Inside each drum of a sewer crawler a fixed tube holds the reducer. Its open end needs a carrier for the drum shaft's bearings and seals. 120 a year.

Distances in mm from the tube's end face, forward toward the drum's middle:
- Tube: 51 outside; pilot bore 47, 5 deep, then thread M45 x 1 for 11. The reducer starts 16 behind the face.
- Shaft: 17 diameter. Two bearings 17 x 35 x 10 sit side by side from 8 to 28, between a 22 mm collar behind and a circlip in front. A ground seal track runs from 28 to 54.
- Two shaft seals 17 x 30 x 7.
- A rotating cup surrounds it all: bore 53, floor at 48.
- Loads: 200 N radial, 75 N axial either way.
- Gritty water may reach the cup; none may reach the bearings or reducer. The outer rings stand still.

The shaft must run true to the reducer, so the bearing bore, pilot and thread are turned in one chucking. The material is 6061-T6, anodised.

The pilot is 46.97 mm in the tube's 47, and centres the nose; the M45 x 1 thread only pulls it home. An O-ring groove in the pilot seals the joint. Two 3.2 mm holes in the front face take a pin spanner.

The bearings slide into a 35.01 mm bore, right for standing rings. A shoulder in front and a circlip groove behind hold them both ways against the axial load.

In front of the shoulder a 30 mm bore takes the two seals one behind the other, with 0.5 mm between them. The outside is 51 mm behind, level with the tube, and 44 in front. So it clears the cup by at least 1 mm all round and its floor by 2 mm.

The model, in FreeCAD:

```python
"""Bearing nose. Its z runs backward along the shaft from the drum's middle; the tube's end face lies at z = 178, so the brief's distances are 178 - z."""

import FreeCAD as App
import Part
from FreeCAD import Vector

GROOVE_W = 2
SLIP = 0.01
TUBE_D = 51
TUBE_Z = 178
NOSE_THREAD = 45
DRUM_BEARINGS = (150, 160)
DRUM_SEALS = (133, 140.5)


def section(points):
    """Half section of a round piece through (r, z) or (r, z, chamfer)."""
    corners = []
    for before, p, after in zip([points[-1], *points], points, [*points[1:], points[0]]):
        at = Vector(p[0], 0, p[1])
        if len(p) == 3:
            for q in (before, after):
                corners.append(at + (Vector(q[0], 0, q[1]) - at).normalize() * p[2])
        else:
            corners.append(at)
    return Part.Face(Part.makePolygon([*corners, corners[0]]))


def turn(face):
    return face.revolve(Vector(0, 0, 0), Vector(0, 0, 1), 360)


def recess(r0, r1, z0, z1):
    ring = Part.makeCylinder(r1, z1 - z0, Vector(0, 0, z0))
    if r0:
        ring = ring.cut(Part.makeCylinder(r0, z1 - z0, Vector(0, 0, z0)))
    return ring


def make_bearing_nose():
    front, land, end, seat = DRUM_SEALS[0] - 1, TUBE_Z + 5, TUBE_Z + 14, DRUM_BEARINGS[0]
    nose = turn(section([(15, front, 0.6), (22, front, 1), (22, TUBE_Z - 8), (TUBE_D / 2, TUBE_Z - 8, 1), (TUBE_D / 2, TUBE_Z), (23.485, TUBE_Z), (23.485, land - 0.2, 0.3), (NOSE_THREAD / 2, land - 0.2), (NOSE_THREAD / 2, end, 0.7),
                         (17.5 + SLIP / 2, end, 0.6), (17.5 + SLIP / 2, seat), (15, seat), (15, seat - 1.5), (13, seat - 1.5), (13, DRUM_SEALS[1] + 7), (15, DRUM_SEALS[1] + 7)]))
    nose = nose.cut(recess(22.35, TUBE_D / 2, TUBE_Z + 1.2, TUBE_Z + 1.2 + GROOVE_W))
    nose = nose.cut(recess(21.6, TUBE_D / 2, land - 0.2, land + 1.8))
    nose = nose.cut(recess(0, 18.5, seat + 20, seat + 21.6))  # DIN 472
    for x in (18.5, -18.5):  # for a pin spanner
        nose = nose.cut(Part.makeCylinder(3.2 / 2, 4, Vector(x, 0, front)))
    return nose.removeSplitter()


result = make_bearing_nose()
Part.show(result)
```
